A transformer's low-voltage terminals are upright copper studs, M30 x 2, and each needs a piece that turns the round stud into a flat joint for 909 A. Four go on each transformer, 160 a year. With the stud's axis and the top of its lock nut as datum, 40 mm of thread stands free. A flexible copper connector, 60 x 10 mm, comes down with its joint face 42 mm in front of the axis and two 11 mm holes 72 and 107 mm up. The next stud is 120 mm away, and bare parts must stay 14 mm apart. The joint warms and cools daily, stands in ventilated outdoor air, and must not work loose on its thread.

The piece needs a good thread, a flat face and a grip that doesn't rely on a tight thread. Brass machines cleanly and holds threads better than soft copper. At 160 a year, milling from flat bar costs less than a forging die would.

The body is 60 mm wide and uses all 40 mm of free thread. A 2 mm slit opens the bore on the rear side, and an M10 bolt across it closes the thread on the stud. One half is drilled 11 mm and the other tapped, so no nut is needed.

The palm is 15 mm thick and rises to 127 mm, 20 mm above the upper hole. Its two holes are tapped M10, so the connector is bolted from the front alone. Beside a hole the section is 50 x 15 = 750 mm², or 1.2 A/mm². Neighbouring bodies stay 60 mm apart, less a bolt head.

CAD program (CadQuery, mm):

```python
"""LV flag. Screwed on the stem, and clamped by a bolt across its slit; the palm is tapped M10 for the flexible connector."""

import cadquery as cq

CLEAR = {4: 4.5, 6: 6.6, 8: 9, 10: 11, 12: 13.5, 16: 17.5}
BAR_W = 60
LAP = (20, 55)  # holes from a bar's end
STEM_D = 30
LV_STEM = (-82, 135)
FLAG_Z, FLAG_Y, FLAG_T, FLAG_EAR, FLAG_BOLT, FLAG_SLIT = 95, 42, 15, 38, 25, 2
FLAG_H = LV_STEM[1] - FLAG_Z


def flag_holes():
    """Above the tank's cover."""
    return [FLAG_Z + 52 + z for z in LAP]


body = (
    cq.Workplane("XY", origin=(0, -FLAG_Y, 0))
    .box(BAR_W, FLAG_Y + FLAG_EAR, FLAG_H, centered=(True, False, False))
)
palm = (
    cq.Workplane("XY", origin=(0, -FLAG_Y, 0))
    .box(BAR_W, FLAG_T, flag_holes()[1] + LAP[0] - FLAG_Z, centered=(True, False, False))
)
stem = cq.Workplane("XY").circle(STEM_D / 2).extrude(FLAG_H)
link_holes = (
    cq.Workplane("XZ")
    .pushPoints([(0, z - FLAG_Z) for z in flag_holes()])
    .circle(10 / 2)
    .extrude(FLAG_Y)
)
bolt = cq.Workplane("YZ", origin=(0, FLAG_BOLT, FLAG_H / 2))
bolt_clear = bolt.circle(CLEAR[10] / 2).extrude(BAR_W)
bolt_tapped = bolt.circle(10 / 2).extrude(-BAR_W)
slit = cq.Workplane("XY").box(FLAG_SLIT, FLAG_EAR, FLAG_H, centered=(True, False, False))

result = (
    body.union(palm)
    .cut(stem)
    .cut(link_holes)
    .cut(bolt_clear)
    .cut(bolt_tapped)
    .cut(slit)
)
```
